This part sits on a servo's shaft and springs a thin ball bearing into an oval, 0.29 mm out on the long axis and 0.29 mm in on the short one, at 3,500 r/min and up to 2.8 N m. Measured from its motor-side face, the bearing has a 40.2 mm bore from 0 to 9 mm with 0.02 mm of radial play to be taken up, and its loose cage, 44.4 to 51.6 mm across, ends at 8.6 mm and must not drift back; the shaft is 16 mm k6 with a 5 x 5 key that needs 2.3 mm of depth, a puller uses four M4 screws on 31 mm at 45° to the key, and a ring of screw heads lies 18.5 mm behind the face. Yearly need: 5,000, running in grease.

C45 is enough here, because the bearing's own race takes the rolling contact. The blank is turned from bar. Oval and bore are then milled in one set-up, which keeps them concentric, and the keyway is broached.

The oval's mean diameter is 40.22 mm, 0.02 mm over the bearing's bore, so that pressing it on takes up the play. Its long and short diameters are 40.80 and 39.64 mm. Each cam is gauged and sorted in steps of 0.005 mm.

A 49 mm shoulder, 1.5 mm thick, stops the race at 9 mm and leaves the cage 0.4 mm of end play. Behind it a 25 mm hub brings the length to 17 mm, 1.5 mm clear of the screw heads. Over 16 mm of key, which stands 2 mm out of the shaft, the peak torque presses with 2,800/(8 × 16 × 2) = 10.9 MPa. The M4 threads run right through the cam and shoulder, outside the hub.

The model, in CadQuery:

```python
"""Cam."""

from math import cos, radians, sin
import cadquery as cq

EDGE = 0.3
LEAD = 0.5
MODULE = 0.29  # on the working pitch circles
CUP_TEETH = 200
RING_TEETH = CUP_TEETH + 2
CUP_PITCH_R = MODULE * CUP_TEETH / 2
RING_PITCH_R = MODULE * RING_TEETH / 2
DEFLECTION = RING_PITCH_R - CUP_PITCH_R  # the oval stands so far out on its long axis, and in on its short one
WAVE_BORE, PRESS = 40.2, 0.02  # bore of the wave bearing, and its interference on the cam
CAM_D = WAVE_BORE + PRESS
CAM_BORE, KEY_W, KEY_DEPTH = 16, 5, 2.3  # H7 for a 16 k6 motor shaft; keyway JS9 for its DIN 6885 key 5 x 5
CAM_HOLE_PCD, CAM_HOLE_COUNT, CAM_HOLE_START, CAM_THREAD = 31, 4, 45, 4
SHOULDER_D, SHOULDER_T = 49, 1.5  # stops the inner race and backs the cage
HUB_D, CAM_L = 25, 17
OVAL_STEP = 15  # degrees between the stations of an oval
INNER_RACE_W = 9


def lift(angle):
    """How far the cosine oval stands outside its mean circle; the long axis runs through the keyway."""
    return DEFLECTION * cos(radians(2 * angle))


def cam_point(angle):
    r = CAM_D / 2 + lift(angle)
    return r * cos(radians(angle)), r * sin(radians(angle))


shoulder = (
    cq.Workplane("XY", origin=(0, 0, INNER_RACE_W))
    .circle(SHOULDER_D / 2)
    .extrude(SHOULDER_T)
    .faces(">Z")
    .edges()
    .chamfer(EDGE)
)
hub = (
    cq.Workplane("XY", origin=(0, 0, INNER_RACE_W))
    .circle(HUB_D / 2)
    .extrude(CAM_L - INNER_RACE_W)
    .faces(">Z")
    .edges()
    .chamfer(LEAD)
)
keyway = (
    cq.Workplane("XY")
    .rect(CAM_BORE / 2 + KEY_DEPTH, KEY_W, centered=(False, True))
    .extrude(CAM_L)
)
holes = (
    cq.Workplane("XY")
    .polarArray(CAM_HOLE_PCD / 2, CAM_HOLE_START, 360, CAM_HOLE_COUNT)
    .circle(CAM_THREAD / 2)
    .extrude(CAM_L)
)

cam = (
    cq.Workplane("XY")
    .spline([cam_point(angle) for angle in range(0, 360, OVAL_STEP)], periodic=True, makeWire=True)
    .extrude(INNER_RACE_W)
    .faces("<Z")
    .edges()
    .chamfer(EDGE)
    .union(shoulder)
    .union(hub)
    .faces(">Z")
    .workplane(origin=(0, 0, CAM_L))
    .hole(CAM_BORE)
    .edges(cq.selectors.RadiusNthSelector(0))
    .chamfer(EDGE)
    .cut(keyway)
    .cut(holes)
)

result = cam
```
